- The driver's footwell floor in a forklift. It lifts out for access below.
- Datum: x from the truck's centre plane, y from its front face; underside at z = 0.
- Walls: bowed front at y = 16, bending at R 984 from x = -100; left side at x = -609; bulkhead at y = 550. A guard post cuts the front left corner with a flat face from (-512, 114) to (-602, 246).
- A liner on the left wall, x = -608 to -605, hangs over the floor's edge from y = 257 to 548; its lower edge is at z = 14.
- On the right, a cover stands over the edge at x = -165. A strip under the cover's front edge continues to x = 30.
- M8 threaded tabs: (-560, 530), (-260, 530), (-589, 270), (-88, 36).
- Pedals at (-490, 475) and (-490, 345): M6 screws 70 mm either side; below, the first has a lead and the second a 38 mm brake cylinder with two copper pipes and a lead. Foot switch at (-490, 225): M5 screws 44 mm either side, one lead.
- M16 bolt heads rise to z = 5 at x = -265, y = 110, 255 and 400.
- A 4 mm rubber mat with narrow slots is glued on top.
- Load: 1,000 N. Wet shoes. 150 a year.

Everything that meets this floor does so in plan, so one flat laser-cut plate of 6 mm S235 does the job.

- **Strength:** neighbouring tabs stand up to 553 mm apart. Taking a strip 300 mm wide, 1,000 N in the middle gives 138,000 / 1,800 = 77 MPa. The weakest place is the narrow strip to the tab at (-88, 36). Even if that tab took the whole 1,000 N, the strip, 57 mm wide at 52 mm from the screw, would see 52,000 / 342 = 152 MPa. S235 yields at 235 MPa, so it holds.
- **Edges:** the outline keeps 2.5 mm from the front wall, the bulkhead and the post, and ends at x = -602.5 on the left, 2.5 mm short of the liner. A welded body of this size is true to about 2 mm. With a gap of 0.5 mm the plate would have only 1 mm of play between front wall and bulkhead, and its left edge would lie 3.5 mm under the liner, so it might not go in or lift out. The mat lifts out with the plate, so the mat's designer is asked to cut it to the same outline. On the right the plate runs 10 mm under the cover, which hides the edge and has to come off first.
- **Bolt heads:** they rise 5 mm into the plate's thickness. Three 34 mm holes clear them and let the floor lie low.
- **Pedals:** the plate takes the M6 and M5 threads itself, so no loose nuts lie underneath. Both pedal places have a 44 mm hole, one for the lead and one for the 38 mm cylinder; the foot switch's lead has a 13 mm hole. Before the floor lifts out, the leads must be unplugged and the two brake pipes uncoupled from the cylinder; afterwards the brakes must be bled. As drawn this can't be done from the cab: the pipes join the cylinder 104 mm below the floor, out of reach until it is up, and the stiff copper holds it down. Each pipe must end in a flexible brake hose, and hoses and leads need 250 mm of slack. The floor can then be raised 250 mm with its pedals and propped, which brings the joints 146 mm above the floor's old underside, where a spanner reaches them.
- **Tabs:** 9 mm holes for the four M8 screws. They leave only 0.5 mm each way, less than the welded body's 2 mm, so the tabs must be welded on while screwed to a jig plate with the same four holes.
- **Wet shoes:** bare steel would be slippery, so the rubber mat gives the grip; it also bridges the bolt heads' holes, but its slots cross them. Water gets through the slots, so the plate is painted, and some drips through those holes onto the bolts.

CAD program (build123d, mm):

```python
"""Floor plate."""

import math
from functools import cache
from build123d import *

HALF = 625
NOSE, BOW_R, BOW_ANGLE, CORNER_R = 100, 1000, 26, 130  # the truck's front in plan: flat, bow, corner
SHELL_IN = 8
SHELL_T = 8
WALL = HALF - SHELL_IN - SHELL_T
BULKHEAD = 550
FLOOR_T = 6
FLOOR_GAP = 2.5  # all round, as the welded body is true to about 2
LINER_FACE = WALL - 4  # of the liner on the left wall; the floor ends short of it, so that it lifts out
POST_START = 535
POST_END = 245
DRIVE_BOLTS = [(x, y) for x in (-265, 265) for y in (110, 255, 400)]
DEAD_MAN_SCREWS = [(-44, 0), (44, 0)]
HOOD_X = -165
FLOOR_SCREWS = [(-560, BULKHEAD - 20), (-260, BULKHEAD - 20), (20 - WALL, 270), (-88, 36)]
PEDALS, PEDAL_SCREWS, DEAD_MAN = [(-490, 475), (-490, 345)], [(-70, 0), (70, 0)], (-490, 225)
CUT = Mode.SUBTRACT
Z = Vector(0, 0, 1)


def sin(degrees):
    return math.sin(math.radians(degrees))


def cos(degrees):
    return math.cos(math.radians(degrees))


def tan(degrees):
    return math.tan(math.radians(degrees))


def plan(z=0):
    """Sketch in x, y; extrude to +z."""
    return Plane.XY.offset(z)


def outline(plane, corners):
    """A sketch through corners (u, v), or (u, v, radius) where one is rounded."""
    with BuildSketch() as sketch:
        turn = sum(a[0] * b[1] - a[1] * b[0] for a, b in zip(corners, [*corners[1:], corners[0]]))
        Polygon(*[c[:2] for c in corners][:: 1 if turn > 0 else -1], align=None)
        for u, v, *radius in corners:
            if radius and radius[0]:
                fillet(sketch.vertices().sort_by_distance((u, v, 0))[0], radius[0])
    return plane * sketch.sketch


def slab(plane, corners, thickness, mode=Mode.ADD):
    extrude(outline(plane, corners), amount=thickness, dir=plane.z_dir, mode=mode)


def rounds(plane, centres, diameter, length, mode=Mode.ADD):
    """Round bosses that stand on the plane."""
    with BuildSketch() as sketch:
        with Locations(*centres):
            Circle(diameter / 2)
    extrude(plane * sketch.sketch, amount=length, dir=plane.z_dir, mode=mode)


def holes(plane, centres, diameter, depth):
    rounds(plane, centres, diameter, depth, CUT)


BOW_LINK = (HALF - NOSE - CORNER_R - (BOW_R - CORNER_R) * sin(BOW_ANGLE)) / cos(BOW_ANGLE)


def bow(inset):
    """The two rounded corners of the right half, so far inside the truck's outer face."""
    x = NOSE + (BOW_R - inset) * tan(BOW_ANGLE / 2)
    return [(x, inset, BOW_R - inset), (HALF - inset, inset + (HALF - inset - x) * tan(BOW_ANGLE), CORNER_R - inset)]


def station(length, inset):
    """The point so far along the truck's outer face from the centre line, and so far inside it."""
    point, heading, left = Vector(min(length, NOSE), 0), 0, max(length - NOSE, 0)
    for run, radius in ((math.radians(BOW_ANGLE) * BOW_R, BOW_R), (BOW_LINK, 0), (math.radians(90 - BOW_ANGLE) * CORNER_R, CORNER_R), (math.inf, 0)):
        step = min(left, run)
        turn = math.degrees(step / radius) if radius else 0
        chord = 2 * radius * sin(turn / 2) if radius else step
        point += Vector(cos(heading + turn / 2), sin(heading + turn / 2)) * chord
        heading, left = heading + turn, left - step
    return point + Vector(-sin(heading), cos(heading)) * inset


LINER_A, LINER_B = station(POST_START + 5, SHELL_IN + SHELL_T), Vector(WALL, POST_END - 4)


def spread(centres, offsets):
    return [(x + u, y + v) for x, y in centres for u, v in offsets]


def floor_outline():
    edge, left = SHELL_IN + SHELL_T + FLOOR_GAP, FLOOR_GAP - LINER_FACE
    first = bow(edge)[0]
    return [(30, edge), (-first[0], *first[1:]), (-station(560, edge).X, station(560, edge).Y), (left, 230), (left, BULKHEAD - FLOOR_GAP), (HOOD_X + 10, BULKHEAD - FLOOR_GAP), (HOOD_X + 10, 56, 60), (30, 56)]


def cut_post_corner(z, thickness):
    a, b = (p + Z.cross((LINER_B - LINER_A).normalized()) * (SHELL_T + FLOOR_GAP) for p in (LINER_A, LINER_B))
    way = (b - a).normalized() * 40
    slab(plan(z), [(-(a - way).X, (a - way).Y), (-(b + way).X, (b + way).Y), (-700, 60)], thickness, CUT)


PEDAL_HOLES = spread(PEDALS, PEDAL_SCREWS)


@cache
def make_floor_plate():
    with BuildPart() as floor:
        slab(plan(0), floor_outline(), FLOOR_T)
        cut_post_corner(0, FLOOR_T)
        holes(plan(0), FLOOR_SCREWS, 9, FLOOR_T)
        holes(plan(0), PEDAL_HOLES, 6, FLOOR_T)
        holes(plan(0), [p for p in DRIVE_BOLTS if p[0] < 0], 34, FLOOR_T)
        holes(plan(0), PEDALS, 44, FLOOR_T)
        holes(plan(0), spread([DEAD_MAN], DEAD_MAN_SCREWS), 5, FLOOR_T)
        holes(plan(0), [DEAD_MAN], 13, FLOOR_T)
    return floor.part


result = make_floor_plate()
```
